Job: carry the air cylinder and guides that raise and lower one end of a hold-down roller. All positions count from the cylinder's axis.

- Cylinder: ISO 15552, bore 50, standing on the part with its rod down. Its boss is 40 mm across, and its end face has four M8 threads on a 46.5 mm square.
- Two guide rods, 20 mm, 70 mm to either side. They run in bronze bushes, 25 mm outside, which are pressed into this part.
- Two steel cheeks hang from the beam above. Each is 25.4 mm thick and 90 wide, with its middle 112 mm from the axis, in line with the rods. We tap them to suit you.

The cylinder pulls or pushes with up to 1.2 kN. The part must come off downward for service. 40 a year.

Cylinder, bushes and cheeks all lie on one line, so a flat bridge between the cheeks does the whole job. It measures 264 x 96 mm and reaches just past the cheeks' outer sides.

The worst section is across the boss hole. There 1.2 kN on a 224 mm span gives 67 Nm, on 55 mm of remaining width. At 19.05 mm thick that is 20 MPa. The thickness also gives the pressed bushes a long grip, which keeps the rods parallel.

The plate is laser-cut from S235 and drilled: 41 mm for the boss, 25 mm for the bushes and four 9 mm holes for the cylinder's screws. The two bush holes are drilled undersize and reamed to 25 H7, as a drilled hole comes out too wide to hold a pressed bush. Four 11 mm holes on 56 x 224 mm take M10 bolts from below, so the unit drops out once they are undone. Outer corners have an 8 mm radius.

CAD program (build123d, mm):

```python
"""Rear lift plate. The origin lies on the cylinder's axis, in the face that the cylinder stands on; z runs down, along its rod."""

from functools import cache
from build123d import *

P19 = 19.05
CLEARANCE = {3: 3.4, 5: 5.5, 6: 6.6, 8: 9, 10: 11, 12: 13.5, 16: 17.5}  # ISO 273, medium
EDGE_BREAK = 0.25  # chamfer on the cut edges that a hand meets
BOSS_50 = (40, 29)
GUIDES = 70
BUSH_D = 25
CUT = Mode.SUBTRACT
WAYS = {"+X": (1, 0, 0), "-X": (-1, 0, 0), "+Y": (0, 1, 0), "-Y": (0, -1, 0), "+Z": (0, 0, 1), "-Z": (0, 0, -1)}


def at(x=0, y=0, z=0, up="+Z", along=None):
    """A place whose z points `up` and whose x points `along`."""
    return Location(Plane((x, y, z), WAYS[along or ("+Y" if up[1] == "X" else "+X")], WAYS[up]))


def point(axis, a, u, v):
    return {"X": (a, u, v), "Y": (u, a, v), "Z": (u, v, a)}[axis]


def grid(us, vs):
    return [(u, v) for u in us for v in vs]


def four(du, dv, u=0, v=0):
    return grid((u - du / 2, u + du / 2), (v - dv / 2, v + dv / 2))


def outline(*corners):
    """A sketch through corners (u, v) or (u, v, radius)."""
    with BuildSketch() as sketch:
        Polygon(*[c[:2] for c in corners], align=None)
        for u, v, radius in (c for c in corners if len(c) > 2 and c[2]):
            fillet(sketch.vertices().sort_by_distance((u, v, 0))[0], radius)
    return sketch.sketch


def rect(u0, u1, v0, v1, r=0):
    (u0, u1), (v0, v1) = sorted((u0, u1)), sorted((v0, v1))
    return outline((u0, v0, r), (u1, v0, r), (u1, v1, r), (u0, v1, r))


def centred(w, h, r=0, u=0, v=0):
    return rect(u - w / 2, u + w / 2, v - h / 2, v + h / 2, r)


def prism(axis, a, b, sketch, mode=Mode.ADD):
    """Extrudes a sketch along X (drawn in y, z), Y (x, z) or Z (x, y) from a to b."""
    a, b = sorted((a, b))
    plane = {"X": Plane.YZ.offset(a), "Y": Plane.XZ.offset(-a), "Z": Plane.XY.offset(a)}[axis]
    extrude(plane * sketch, b - a, dir=WAYS["+" + axis], mode=mode)


def rounds(axis, a, b, d, spots=((0, 0),), mode=Mode.ADD):
    with Locations(*[at(*point(axis, (a + b) / 2, u, v), "+" + axis) for u, v in spots]):
        Cylinder(d / 2, abs(b - a), mode=mode)


def holes(axis, a, b, d, spots=((0, 0),)):
    rounds(axis, a, b, d, spots, CUT)


def break_edges(part, size, seam=None):
    """Chamfers the cut edges of a piece, but for its round holes and a weld seam at x = `seam`. Size 0 leaves the blank as it is cut."""
    if size:
        sides = {}
        for face in part.faces():
            for edge in face.edges():
                sides.setdefault(edge, []).append(face)
        sharp = [edge for edge, faces in sides.items() if not edge.is_closed and faces[0].normal_at(edge @ 0.5).get_angle(faces[-1].normal_at(edge @ 0.5)) > 30]
        chamfer([edge for edge in sharp if round((edge @ 0.5).X, 3) != seam], size)


class Screws(list):
    """The places of one set of screws. Their heads look `way` and bear at `face`; they pass `grip` before the thread takes them."""

    def __init__(self, d, way, face, grip, spots):
        super().__init__(at(*point(way[1], face, u, v), way) for u, v in spots)
        self.d, self.grip = d, grip

    def within(self, frame):
        """The same screws, as the piece that carries `frame` sees them."""
        moved = Screws(self.d, "+Z", 0, self.grip, [])
        moved.extend(frame * place for place in self)
        return moved


def bores(screws, d, start, end):
    with Locations(*[place * Pos(0, 0, -(start + end) / 2) for place in screws]):
        Cylinder(d / 2, end - start, mode=CUT)


def clear(*sets):
    for screws in sets:
        bores(screws, CLEARANCE[screws.d], 0, screws.grip)


def cylinder_screws(square, grip, d=8):
    return Screws(d, "+Z", grip, grip, four(square, square))


LIFT_SCREWS = cylinder_screws(46.5, P19)  # ISO 15552, bore 50
FRONT_LIFT_BOLTS = Screws(10, "+Z", P19, P19, four(70, 40, 0, 205))
CHEEK_Y = 112
REAR_LIFT_BOLTS = Screws(10, "+Z", P19, P19, four(56, 2 * CHEEK_Y))


def lift_seat():
    holes("Z", 0, P19, BOSS_50[0] + 1)
    holes("Z", 0, P19, BUSH_D, grid([0], (-GUIDES, GUIDES)))
    clear(LIFT_SCREWS)


@cache
def make_lift_plate(front, edge=EDGE_BREAK):
    with BuildPart() as part:
        prism("Z", 0, P19, rect(-55, 55, -GUIDES - 32, 245, 20) if front else centred(96, 2 * CHEEK_Y + 40, 8))
        lift_seat()
        clear(FRONT_LIFT_BOLTS if front else REAR_LIFT_BOLTS)
        break_edges(part, edge)
    return part.part


result = make_lift_plate(False)
```
